Two screened cables, side by side on an earthed steel shelf, are to be pressed down by one piece so that their folded-back screens touch the shelf. Datum: shelf's top face, screw's axis; mm.
- Cable centres at 7.9 to each side; diameters 6 to 7.5, and the two may differ.
- One M3 thumb screw between them, with a shoulder of 5 diameter and 6 height under an 8 mm head.
- The screw can rise by 7 and still hold its thread. Cables should slip in from the side without removing it.
- The next screws stand 31.6 away.
- The screw may press with 200 N.
- Dry indoor air; it must conduct and not rust.
- 360,000 a year.

The piece is a strip 14 wide with a flat middle and an arch over each cable, centred at 7.9. The arches' undersides come down to 4.2, so even a 6 mm cable is squeezed before the middle meets the shelf. The tips slope down outside the cables; with the screw raised by 7 they clear 8.5, enough for a 7.5 to pass.

Unlike cables tilt it by about 5 degrees. A 3.6 hole allows this, and the flat under the shoulder is wide enough for it to rock.

With 100 N on each arch, the section through the hole sees at most 100 x 7.9 / 0.85 = 930 MPa. Mild steel would stay bent, so it is C45, 0.7 thick, formed soft in a progressive die and then hardened. Zinc plating keeps off rust and conducts. Baking after plating guards the hard steel against hydrogen cracks.

Overall it is about 25.5 long, 6 short of its neighbour.

The part in CadQuery (millimetres):

```python
"""Twin clamp."""

from math import copysign, cos, radians, sin
import cadquery as cq

PORT_PITCH = 15.8
CLAMP_T = 0.7
CLAMP_W = 14
CLAMP_R = 1.2
CLAMP_HOLE = 3.6
ARCH_R, ARCH_H, ARCH_ANGLE, WING_FLAT, TIP_ANGLE, WING_TIP = 2.5, 4.2, 70, 1.2, 45, 2.8
ARCH_RADII = CLAMP_R + CLAMP_T + ARCH_R
WING_RISE = (ARCH_H - ARCH_RADII * (1 - cos(radians(ARCH_ANGLE)))) / sin(radians(ARCH_ANGLE))
WING_ROOT = (PORT_PITCH - WING_FLAT) / 2 - ARCH_RADII * sin(radians(ARCH_ANGLE)) - WING_RISE * cos(radians(ARCH_ANGLE))
WING = [(CLAMP_R, ARCH_ANGLE, WING_RISE), (ARCH_R, -ARCH_ANGLE, WING_FLAT), (ARCH_R, -TIP_ANGLE, WING_TIP)]  # each bend and the straight after it

t = CLAMP_T


def beside(x, z, heading, distance):
    """The point at a distance to the left of a heading."""
    return x - distance * sin(radians(heading)), z + distance * cos(radians(heading))


# Start, middle and end of each bend, on both faces of the sheet
lower, upper = [], []
x, z, heading = WING_ROOT, t / 2, 0
for r, turn, run in WING:
    radius = copysign(r + t / 2, turn)
    centre = beside(x, z, heading, radius)
    headings = (heading, heading + turn / 2, heading + turn)
    lower.append([beside(*centre, a, -radius - t / 2) for a in headings])
    upper.append([beside(*centre, a, -radius + t / 2) for a in headings])
    heading += turn
    x, z = beside(*centre, heading, -radius)
    x += run * cos(radians(heading))
    z += run * sin(radians(heading))

wing = cq.Workplane("XZ").moveTo(0, 0)
for start, middle, end in lower:
    wing = wing.lineTo(*start).threePointArc(middle, end)
wing = wing.lineTo(*beside(x, z, heading, -t / 2)).lineTo(*beside(x, z, heading, t / 2))
for start, middle, end in reversed(upper):
    wing = wing.lineTo(*end).threePointArc(middle, start)
wing = wing.lineTo(0, t).close().extrude(CLAMP_W / 2, both=True)

clamp = wing.mirror("YZ", union=True)
clamp = clamp.cut(cq.Workplane("XY").circle(CLAMP_HOLE / 2).extrude(2 * t, both=True))

result = clamp
```
